Each track of a robot has its wheels on a beam, and two brackets carry that beam off the hull. Taking the hull's outer face and the ground as datums, the hull has 11 mm holes 147 and 173 mm up; the beam is a 20 mm plate from 60 to 80 mm out, its top edge 111 mm up, with 9 mm holes 66 and 92 mm up on the same upright line. Wheel discs turn 32 to 49 and 91 to 108 mm out: one of 100 mm diameter with its axle 77 mm to one side and 68 mm up, one of 160 mm with its axle 105 mm to the other side and 98 mm up. The whole loaded robot, 2.1 kN, may rest on one bracket in mud and wet; we need 80 a year.

The beam's top edge is below the hull's holes, so the bracket reaches out over the beam and comes down on its far side. A block 40 wide and 50 high runs 80 mm out from the hull; a leg 24 mm thick hangs from it, against the beam's outer face.

I mill it from one billet of 6061-T6, so that both mounting faces are cut parallel to each other and no weld sits at the corner.

The discs set the leg's outline. It is 24 mm wide at the foot, 32 just above the beam and 54 at the top, which leaves about 10 mm to the larger disc. Just above the beam, 2.1 kN acting 22 mm off the leg's middle makes 46 N m, or 15 MPa. At the hull, 147 N m makes 10 MPa beside the threads.

Two M10 threads 22 mm deep take screws from inside the hull, and two M8 threads 17 mm deep take the beam's.

CAD program (OpenSCAD, mm):

```openscad
// Beam bracket. z runs out from the hull's side.

$fn = 96;
eps = 0.01;

HULL_Y = 215;
TRACK_Y = 285;
OUTBOARD = TRACK_Y - HULL_Y;
CARRIER = 20;
BRACKET_FOOT_Z = [66, 92];
BRACKET_ROOT_Z = [147, 173];

leg = [[12, 52, 8], [16, 115], [27, 150, 20], [27, 187, 5]];

function xy(p) = [p[0], p[1]];
function unit(v) = v / norm(v);

// The arc of radius r that rounds corner p between its neighbours a and b.
function arc(a, p, b, r) =
    let (
        u = unit(a - p),
        v = unit(b - p),
        half = acos(u * v) / 2,
        centre = p + unit(u + v) * r / sin(half),
        start = p + u * r / tan(half) - centre,
        from = atan2(start[1], start[0]),
        turn = sign(cross(p - a, b - p)) * (180 - 2 * half),
        steps = ceil($fn * abs(turn) / 360)
    )
    [for (i = [0:steps]) centre + r * [cos(from + turn * i / steps), sin(from + turn * i / steps)]];

// A polygon; a third number on a corner is its radius.
module outline(points) {
    n = len(points);
    polygon([
        for (i = [0:n - 1])
            let (p = points[i])
            each len(p) > 2
                ? arc(xy(points[(i + n - 1) % n]), xy(p), xy(points[(i + 1) % n]), p[2])
                : [p]
    ]);
}

module panel(size, r) {
    offset(r = r) square([size[0] - 2 * r, size[1] - 2 * r], center = true);
}

module drill(d, depth) {
    translate([0, 0, -eps]) cylinder(d = d, h = depth + eps);
}

// Blind tapped holes, drilled three pitches deeper.
module tap(m, pitch, depth) {
    drill(m, depth);
    drill(round((m - pitch + 0.01) * 10) / 10, depth + 3 * pitch);
}

difference() {
    union() {
        translate([0, 160, 0])
            linear_extrude(OUTBOARD + CARRIER / 2 + eps)
                panel([40, 50], 4);
        translate([0, 0, OUTBOARD + CARRIER / 2])
            linear_extrude(34 - CARRIER / 2)
                outline(concat(
                    leg,
                    [for (i = [len(leg) - 1:-1:0])
                        let (p = leg[i])
                        len(p) > 2 ? [-p[0], p[1], p[2]] : [-p[0], p[1]]]
                ));
    }
    for (y = BRACKET_ROOT_Z)
        translate([0, y, 0]) tap(10, 1.5, 22);
    for (y = BRACKET_FOOT_Z)
        translate([0, y, OUTBOARD + CARRIER / 2]) tap(8, 1.25, 17);
}
```
